In a robot's forearm this shaft carries up to 8 Nm at 4,100 rpm from a rear pulley to a mitre gear in the wrist. It runs inside another shaft's 28 mm bore, and a 15 mm shaft turns inside it. Measured rearward from the gear's apex: the gear, bore 25, lies at 20 to 40; a 5 mm spacer; a 25 x 37 x 7 bearing at 45 to 52; the lip of a 27 mm oil seal within 54 to 61; the pulley, bore 25, at 748.5 to 768.5; a 2 mm spacer; and a second such bearing to 777.5. A needle bearing, 21 outside and 16 long, and a 3 mm seal for the inner shaft sit in the front end. Both hubs will be ordered to suit the key chosen. 300 a year.

Between a 15 mm shaft and a 28 mm bore there is little choice: 27 outside and 16 inside leave 0.5 mm of gap all round on each side. Held at its two bearings, 0.73 m apart, such a tube whirls at about 7,200 rpm, well above 4,100.

Both ends step down to 25. The shoulders at 52 and 748.5 locate the front bearing and the pulley, and a circlip groove outside each stack holds it. The nose is relieved by 0.05 mm, so that gear and bearing slide over it to their seats. A 21 mm counterbore, 20 deep, takes the needle bearing and its seal.

I use a low 6 x 4 key, 2.5 deep, which leaves 2 mm of wall over the bore. The tube is sawn from heat-treated 42CrMo4, turned at the ends, keywayed and ground. The seal's track, from 54, is induction hardened to 56 HRC so that the lip doesn't wear a groove. A sharp 27 mm edge at 52 would cut the lip as the seal is pushed on over the 1 mm step. So that edge has a polished radius of 0.2 mm, which still leaves the bearing 0.8 mm of shoulder, and the seal is fitted over a thin tapered sleeve that covers the step.

CAD program (CadQuery, mm):

```python
"""A5 drive tube."""

import cadquery as cq

FOREARM_LENGTH = 820
BEARING_FIT = 0.011  # a seat for a bearing or a keyed hub is so much over size (k6), a bore for a bearing so much under (N7)

BEARINGS = {"6001": (12, 28, 8), "6002": (15, 32, 9), "6805": (25, 37, 7), "6906": (30, 47, 9), "6007": (35, 62, 14), "6814": (70, 90, 10)}  # bore, outside, width
NEEDLES = (15, 21, 16)  # HK 1516
CIRCLIPS = {15: (14.3, 1, 2.2), 25: (23.9, 1.2, 3), 30: (28.6, 1.5, 3.5), 35: (33, 1.5, 3.9), 37: (38.2, 1.5, 2.3)}
CIRCLIP_PLAY = 0.1
KEY_LENGTH = 14
KEYS = {14: (5, 5, 3), 15: (5, 5, 3), 19: (6, 6, 3.5), 25: (6, 4, 2.5), 30: (6, 4, 2.5), 32: (10, 8, 5), 35: (6, 4, 2.5), 40: (12, 8, 5)}

PULLEY_WIDTH = 20
BEVEL_FRONT = 20
BEVEL_BACK = 40
SHAFT_BEARING_X = -146
A5_BELT = 240

TUBE_SPACER = 5
TUBE_BEARING = BEVEL_BACK + TUBE_SPACER
TUBE_SHOULDER = TUBE_BEARING + BEARINGS["6805"][2]

RELIEF = 0.05
TOE, GEAR_KEY, HALF_PULLEY = BEVEL_FRONT - 3, (BEVEL_FRONT + BEVEL_BACK) / 2, PULLEY_WIDTH / 2
TUBE_BORE, NEEDLE_BORE, NEEDLE_DEPTH, TUBE_NOSE = 16, NEEDLES[1] - BEARING_FIT, 20, -4
A4_PULLEY_X = SHAFT_BEARING_X - CIRCLIPS[35][1] - PULLEY_WIDTH  # rear faces, in the forearm
A5_PULLEY_X = A4_PULLEY_X - PULLEY_WIDTH - 1
A5_PULLEY = FOREARM_LENGTH - A5_BELT - A5_PULLEY_X - PULLEY_WIDTH
REAR_SPACER = 2
REAR_BEARING = A5_PULLEY + PULLEY_WIDTH + REAR_SPACER
REAR_CLIP = REAR_BEARING + BEARINGS["6805"][2]
TUBE_END = REAR_CLIP + 3.5

SEAL_EDGE = 0.2  # polished radius on the rim of the front shoulder, over which the seal is pushed on a tapered sleeve
EDGE = 0.5  # chamfer on the corners of the ends and of the step in the bore

nose = (25 - RELIEF) / 2
seat = (25 + BEARING_FIT) / 2
body = 27 / 2
bore = TUBE_BORE / 2
needle = NEEDLE_BORE / 2
needle_end = TUBE_NOSE + NEEDLE_DEPTH

# Half section of (radius, height) points
profile = [
    (nose - EDGE, TUBE_NOSE),
    (nose, TUBE_NOSE + EDGE),
    (nose, TOE),
    (seat, TOE),
    (seat, TUBE_SHOULDER),
    (body, TUBE_SHOULDER),
    (body, A5_PULLEY),
    (seat, A5_PULLEY),
    (seat, TUBE_END - EDGE),
    (seat - EDGE, TUBE_END),
    (bore + EDGE, TUBE_END),
    (bore, TUBE_END - EDGE),
    (bore, needle_end + EDGE),
    (bore + EDGE, needle_end),
    (needle, needle_end),
    (needle, TUBE_NOSE + EDGE),
    (needle + EDGE, TUBE_NOSE),
]

blank = (
    cq.Workplane("XZ")
    .polyline(profile)
    .close()
    .revolve(360, (0, 0, 0), (0, 1, 0))
    .edges("%CIRCLE")
    .filter(lambda e: abs(e.Center().z - TUBE_SHOULDER) < 0.01 and e.radius() > body - 0.01)
    .fillet(SEAL_EDGE)
)

# Keyways for the bevel gear and the pulley
key_width, _, key_depth = KEYS[25]
keyways = (
    cq.Workplane("YZ", origin=(25 / 2 - key_depth, 0, 0))
    .pushPoints([(0, GEAR_KEY), (0, A5_PULLEY + HALF_PULLEY)])
    .rect(key_width, KEY_LENGTH)
    .extrude(key_depth + 0.5)
    .edges("|X")
    .fillet(key_width / 2 - 0.4)
)

# Circlip grooves, below the bevel gear's front and above the rear bearing
floor, thickness, _ = CIRCLIPS[25]
groove_width = thickness + CIRCLIP_PLAY
groove = cq.Workplane("XY").circle(25 - floor / 2).circle(floor / 2).extrude(groove_width)

result = (
    blank
    .cut(keyways)
    .cut(groove.translate((0, 0, BEVEL_FRONT - groove_width)))
    .cut(groove.translate((0, 0, REAR_CLIP)))
)
```
